This is the drive-end shield of a small servo motor. It carries the fixed bearing and the brake, and bolts the motor to its machine. Datum: mounting face at 0, rearwards positive, mm.

- Machine: spigot 60 j6, 2.5 high; four M5 bolts on a 75 circle at 45°, with 10 mm washers, tightened from behind.
- Shaft seal 35 x 7, from 3 to 10.
- Bearing 42 x 12, from 14.5 to 26.5.
- Brake: flange 56 across at 29, its 42 pilot pressing on the bearing's outer ring; three M3 at radius 25 (90°, 210°, 330°).
- Housing: joint at 33, bore 62, 73 square with stepped corners; O-ring of 1.5 cord; four M4 tie screws from the rear at (±30.7, ±18.5), reaching to 23; 3 mm dowel at (-18.5, -30.7).
- Bearing load: 507 N across, 130 N along.
- About 100 °C, water and oil outside.
- 20,000 a year.

Bearing, seal, spigot and housing joint must share one axis, so a single casting carries them all and is turned from both sides. The side walls are about 9.5 thick, which would trap gas in a pressure die. I use A356 in a gravity die, with 1 mm of stock on machined faces.

The flange is 8 thick. Behind each bolt hole the body is hollowed to a radius of 5.3, so a 10 mm washer sits flat. A recess reaching 7.5 behind the mounting face surrounds the 41 mm seal hub, and four ribs cross it towards the bolts. The hub's face lies 2.5 behind the mounting face, clear of a coupling.

The brake's seat is cut at 28.8, leaving 0.2 under its flange, so the screws clamp the bearing and not the shield. Three bosses bridge the rear hollow for them. The tie screws engage about 10 mm, 2.5 diameters. The O-ring groove's floor lies 1.15 inside the housing's bore, which squeezes the cord by 23 %.

CAD program (build123d, mm):

```python
"""Front shield."""

import math
from build123d import *

HALF = 36.5  # half of the square section; also the shaft's height
CAST_ARM = 24.5
ROOT_R, EDGE_R = 2, 1
FRONT_L = 33
DRAFT, CORE_DRAFT = 1, 2  # degrees on the castings' outsides and insides
GRAVITY_STOCK = 1
FLANGE_T, FLANGE_CLIP = 8, 6.5
PILOT_D, PILOT_H = 60, 2.5
BOLT_CIRCLE, BOLT_HOLE, RELIEF_R = 75, 5.5, 5.3  # each relief takes an ISO 7089 M5 washer
RECESS_D, HUB_D, HUB_AT, HUB_RIB_W, HUB_RIB_AT = 54, 41, 2.5, 3, 4
RECESS_DEPTH = 7.5
FRONT_BORE = 62
SPIGOT_L, SPIGOT_PLAY, SPIGOT_BORE = 6, 0.04, 57
RING_GROOVE_W = 2.15
RING_GROOVE_DEPTH = 1.15
RING_LAND = 2.2
TIE_X = 30.7
TIE_Y = 18.5
TIE_THREAD = 11.5
TIE_DRILLED = 14
TIES = [(a * TIE_X, b * TIE_Y) for a, b in ((1, 1), (-1, 1), (-1, -1), (1, -1))]
DOWEL_AT = (-TIE_Y, -TIE_X)
DOWEL_SUNK = 8
DOWEL_DRILLED = 9.5
M3_THREAD = 6.2
M3_DRILLED = 7.2
SEAL_D = 35
SEAL_W = 7
SEAL_AT = HUB_AT + 0.5
FRONT_BEARING, FRONT_BEARING_AT = (20, 42, 12), 14.5  # 6004, fixed
FRONT_BEARING_END = FRONT_BEARING_AT + FRONT_BEARING[2]
SEAL_STOP_D = 31
FRONT_STOP_D = 37
BRAKE_PILOT_L, CLAMP_GAP = 2.5, 0.2  # the pilot clamps the bearing's outer ring, so the brake's flange stays clear of the shield
BRAKE_AT = FRONT_BEARING_END + BRAKE_PILOT_L
BRAKE_SEAT = BRAKE_AT - CLAMP_GAP
BRAKE_SCREW_R = 25
THREE = (90, 210, 330)  # angles of the brake's screws
PIN_CORE = 2.8
PIN_HOLE = 2.98


def polar(radius, angle):
    return radius * math.cos(math.radians(angle)), radius * math.sin(math.radians(angle))


def lean(length, angle):
    return length * math.tan(math.radians(angle))


UP = (Align.CENTER, Align.CENTER, Align.MIN)


def half_section(*points, radius=0):
    """A half section of (radius, z) points, to be revolved about Z."""
    with BuildSketch(Plane.XZ) as sketch:
        Polygon(*points, align=None)
        if radius:
            fillet(sketch.vertices(), radius)
    return sketch.sketch


def ring_section(bore, outside, start, end):
    return half_section((bore / 2, start), (outside / 2, start), (outside / 2, end), (bore / 2, end))


def body_outline(half, arm, z=0, relief=0, step=0):
    """The square with stepped corners; with a relief, these are hollowed round the flange bolts. The sides stand out by step."""
    with BuildSketch(Plane.XY.offset(z)) as outline:
        Rectangle(2 * (half + step), 2 * (arm + step))
        Rectangle(2 * arm, 2 * half)
        if relief:
            with PolarLocations(BOLT_CIRCLE / 2, 4, 45):
                Circle(relief, mode=Mode.SUBTRACT)
        fillet([v for v in outline.vertices() if max(abs(v.X), abs(v.Y)) < half - EDGE_R], 2 * ROOT_R if relief else ROOT_R)
        fillet([v for v in outline.vertices() if max(abs(v.X), abs(v.Y)) > half - EDGE_R], EDGE_R)
    return outline.sketch


def tapped_hole(size, core, thread, drilled):
    """A blind tapped or reamed hole with its countersink, running from z = 0 towards -Z."""
    with BuildPart(mode=Mode.PRIVATE) as hole:
        r, c = size / 2, core / 2
        revolve(half_section((0, 1), (r + 0.2, 1), (r + 0.2, 0), (r, -0.2), (r, -thread), (c, -thread), (c, -drilled), (0, -drilled - lean(c, 20))), Axis.Z)
    return hole.part


def round_pin(*points):
    """A pin or core from its (radius, z) points."""
    with BuildPart(mode=Mode.PRIVATE) as pin:
        revolve(half_section((0, points[0][1]), *points, (0, points[-1][1])), Axis.Z)
    return pin.part


def spigot_points(bore):
    """A spigot's outside as (radius, distance from the joint face): O-ring groove, and a lead-in at the tip."""
    r, floor = (bore - SPIGOT_PLAY) / 2, bore / 2 - RING_GROOVE_DEPTH
    end = RING_LAND + RING_GROOVE_W
    return [(r, 0), (r, RING_LAND), (floor, RING_LAND), (floor, end), (r, end), (r, SPIGOT_L - 0.5), (r - 0.5, SPIGOT_L)]


def front_casting():
    """The front shield as cast, parted behind the flange. Its walls of 8 to 10 take a gravity die in place of a pressure die"""
    stock = GRAVITY_STOCK
    joint, tip, hub_end, web = FRONT_L + stock, FRONT_L + SPIGOT_L + stock, BRAKE_SEAT + stock, 19
    with BuildPart() as casting:
        with BuildSketch(Plane.XY.offset(FLANGE_T)) as flange:
            Rectangle(2 * HALF, 2 * HALF)
            chamfer(flange.vertices(), FLANGE_CLIP)
            fillet(flange.vertices(), 1.5)
        extrude(amount=-FLANGE_T - stock, taper=CORE_DRAFT)
        draw = lean(tip - FLANGE_T, DRAFT)
        loft([body_outline(HALF, CAST_ARM, FLANGE_T, RELIEF_R), body_outline(HALF - draw, CAST_ARM - draw, tip, RELIEF_R + draw)], ruled=True)
        revolve(half_section((0, 0), (PILOT_D / 2 + stock + 0.2, 0), (PILOT_D / 2 + stock, -PILOT_H - stock), (0, -PILOT_H - stock)), Axis.Z)
        revolve(half_section((50, joint), (FRONT_BORE / 2 + stock + 0.3, joint), (FRONT_BORE / 2 + stock - 0.1, tip + 2), (50, tip + 2), radius=1.5), Axis.Z, mode=Mode.SUBTRACT)
        # Recess round the hub, with a rib towards each bolt
        outer, inner = RECESS_D / 2, HUB_D / 2
        revolve(half_section((inner - 0.3, -5), (outer + 0.1, -5), (outer - 0.5, RECESS_DEPTH), (inner + 0.4, RECESS_DEPTH), radius=1.2), Axis.Z, mode=Mode.SUBTRACT)
        revolve(ring_section(0, HUB_D + 2, -5, HUB_AT - stock), Axis.Z, mode=Mode.SUBTRACT)
        with BuildSketch(Plane.XY.offset(HUB_RIB_AT)):
            with PolarLocations((outer + inner) / 2, 4, 45):
                Rectangle(outer - inner + 1, HUB_RIB_W)
        extrude(amount=RECESS_DEPTH + 0.5 - HUB_RIB_AT, taper=-2 * CORE_DRAFT)
        # Room for the brake flange, and the hollow between hub and wall, which three bosses bridge
        revolve(half_section((0, hub_end), (27.1, hub_end), (SPIGOT_BORE / 2 - stock, tip), (0, tip)), Axis.Z, mode=Mode.SUBTRACT)
        revolve(half_section((24, web), (26.65, web), (27.12, hub_end + 1), (23.5, hub_end + 1), radius=0.9), Axis.Z, mode=Mode.SUBTRACT)
        with Locations(*[(*polar(BRAKE_SCREW_R + 0.8, a), web - 1) for a in THREE]):
            Cone(4.9, 4.3, hub_end - web + 1, align=UP)
        # Cored bore for seal and bearing
        seal, stop, seat = (d / 2 - stock for d in (SEAL_D, SEAL_STOP_D, FRONT_BEARING[1]))
        shoulder = FRONT_BEARING_AT + stock
        add(round_pin((seal, 0), (seal - 0.5, FLANGE_T - 0.5), (stop - 0.3, FLANGE_T - 0.5), (stop - 0.35, FLANGE_T), (stop, shoulder), (seat - 0.7, shoulder), (seat, hub_end + 0.5)), mode=Mode.SUBTRACT)
    return casting.part


pilot, seal, stop, seat = PILOT_D / 2, SEAL_D / 2, SEAL_STOP_D / 2, FRONT_BEARING[1] / 2
tip, rim = FRONT_L + SPIGOT_L, HUB_D / 2 + 1.5
with BuildPart() as shield:
    add(front_casting())
    # Flange face and centring spigot
    revolve(half_section((50, 0), (pilot, 0), (pilot, 0.5 - PILOT_H), (pilot - 0.5, -PILOT_H), (25, -PILOT_H), (25, -5), (50, -5)), Axis.Z, mode=Mode.SUBTRACT)
    # Hub face and seal seat
    revolve(half_section((0, 0), (rim, 0), (rim, HUB_AT), (seal + 0.7, HUB_AT), (seal, HUB_AT + 1.2), (seal, SEAL_AT + SEAL_W), (0, SEAL_AT + SEAL_W)), Axis.Z, mode=Mode.SUBTRACT)
    # Joint face and spigot
    revolve(half_section((50, FRONT_L), *[(r, FRONT_L + z) for r, z in spigot_points(FRONT_BORE)], (25, tip), (25, tip + 2), (50, tip + 2)), Axis.Z, mode=Mode.SUBTRACT)
    # Bearing seat and the face behind it
    revolve(half_section((0, SEAL_AT), (stop, SEAL_AT), (stop, FRONT_BEARING_AT - 0.5), (FRONT_STOP_D / 2, FRONT_BEARING_AT - 0.5), (FRONT_STOP_D / 2, FRONT_BEARING_AT),
                         (seat, FRONT_BEARING_AT), (seat, BRAKE_SEAT - 0.5), (seat + 0.5, BRAKE_SEAT), (SPIGOT_BORE / 2, BRAKE_SEAT), (SPIGOT_BORE / 2, tip + 1), (0, tip + 1)), Axis.Z, mode=Mode.SUBTRACT)
    with PolarLocations(BOLT_CIRCLE / 2, 4, 45):
        Cylinder(BOLT_HOLE / 2, FLANGE_T, align=UP, mode=Mode.SUBTRACT)
    with Locations(*[(x, y, FRONT_L) for x, y in TIES]):
        add(tapped_hole(4, 3.3, TIE_THREAD, TIE_DRILLED), mode=Mode.SUBTRACT)
    with Locations(*[(*polar(BRAKE_SCREW_R, a), BRAKE_SEAT) for a in THREE]):
        add(tapped_hole(3, 2.5, M3_THREAD, M3_DRILLED), mode=Mode.SUBTRACT)
    with Locations((*DOWEL_AT, FRONT_L)):  # reamed for the dowel
        add(tapped_hole(PIN_HOLE, PIN_CORE, DOWEL_SUNK, DOWEL_DRILLED), mode=Mode.SUBTRACT)

result = shield.part
```
